- Closes one side of a hexagonal robot body and ties its two decks together, 58 mm apart.
- Datum: middle of the outer face at the lower deck; x along the face, y inward.
- M4 screws enter from below and above at x = ±52, y = 8. On one of the four sides two more come from above at x = ±17.3, y = 8. All four plates should be the same.
- A leg swings about an upright axis at each end, x = ±91, y = 18. At full swing it points outward and leans 30 degrees toward the plate's middle. It is 38 mm wide there.
- Load: about 50 N of pull between the decks, from a push on the machine's top.
- Dry, dusty laboratory.
- Twelve a year.

Twelve a year is too few for a mould, and the part mixes thick pillars with a thin wall, so it is sintered in PA12. The load is light. What shapes the plate is the screws and the swinging legs.

Each end is a 16 mm square pillar over the full 58 mm, with holes for M4 inserts at both ends. The plate is 120 mm long. A square outer corner would stand 17.8 mm from the leg's centreline at full swing, where the leg reaches 19 mm. A 7 mm corner radius moves the pillar back to 20.4 mm.

Between the pillars the wall is 3 mm, with 3 mm flanges along both edges that reach 8 mm inward and stiffen it. Two 11 mm bosses hang from the upper flange for the extra screws. All four plates have them, so there is one part to print and no wrong place to fit it. A 46 x 9 mm slot opens the wall.

The model, in FreeCAD:

```python
"""Side plate."""

import FreeCAD as App
import Part
from FreeCAD import Vector

INSERT_L = 6
HORN_SPAN = 58
SIDE_L, SIDE_T, SIDE_PILLAR, SIDE_RIB = 120, 3, 16, 8
SIDE_SLOT, SIDE_SLOT_Z = (46, 9), 26
SIDE_SCREWS = [(x * (SIDE_L - SIDE_PILLAR) / 2, SIDE_PILLAR / 2) for x in (-1, 1)]
SIDE_BOSSES = [(x / 3, y) for x, y in SIDE_SCREWS]  # two more screws, which one of the four sides takes
BOSS_D = 11


def side_blank(wall):
    """A ribbed panel with a pillar at each end, whose inserts take both deck plates."""
    length = SIDE_L - SIDE_PILLAR
    side = Part.makeBox(length, SIDE_RIB, HORN_SPAN, Vector(-length / 2, 0, 0))
    pillars = []
    for x, y in SIDE_SCREWS:
        corner = Vector(x - SIDE_PILLAR / 2, y - SIDE_PILLAR / 2, 0)
        pillar = Part.makeBox(SIDE_PILLAR, SIDE_PILLAR, HORN_SPAN, corner)
        upright = [e for e in pillar.Edges if abs(e.Length - HORN_SPAN) < 1e-6]
        pillars.append(pillar.makeFillet(7, upright))
    side = side.multiFuse(pillars).removeSplitter()

    span = SIDE_L - 2 * SIDE_PILLAR
    side = side.cut(
        Part.makeBox(span, SIDE_RIB - wall, HORN_SPAN - 2 * SIDE_T, Vector(-span / 2, wall, SIDE_T))
    )
    depth = INSERT_L + 2
    for x, y in SIDE_SCREWS:
        for z in (0, HORN_SPAN - depth):
            side = side.cut(Part.makeCylinder(5 / 2, depth, Vector(x, y, z)))  # M4 inserts
    return side.removeSplitter()


def make_side_plate():
    side = side_blank(SIDE_T)

    slot_l, slot_h = SIDE_SLOT
    slot = Part.makeBox(slot_l, SIDE_T, slot_h, Vector(-slot_l / 2, 0, SIDE_SLOT_Z - slot_h / 2))
    slot = slot.makeFillet(1.5, [e for e in slot.Edges if abs(e.Length - SIDE_T) < 1e-6])
    side = side.cut(slot)

    boss_h = INSERT_L + 4
    bosses = [
        Part.makeBox(BOSS_D, BOSS_D, boss_h, Vector(x - BOSS_D / 2, y - BOSS_D / 2, HORN_SPAN - boss_h))
        for x, y in SIDE_BOSSES
    ]
    side = side.multiFuse(bosses).removeSplitter()
    depth = INSERT_L + 2
    for x, y in SIDE_BOSSES:
        side = side.cut(Part.makeCylinder(5 / 2, depth, Vector(x, y, HORN_SPAN - depth)))  # M4 inserts
    return side.removeSplitter()


result = make_side_plate()
Part.show(result)
```
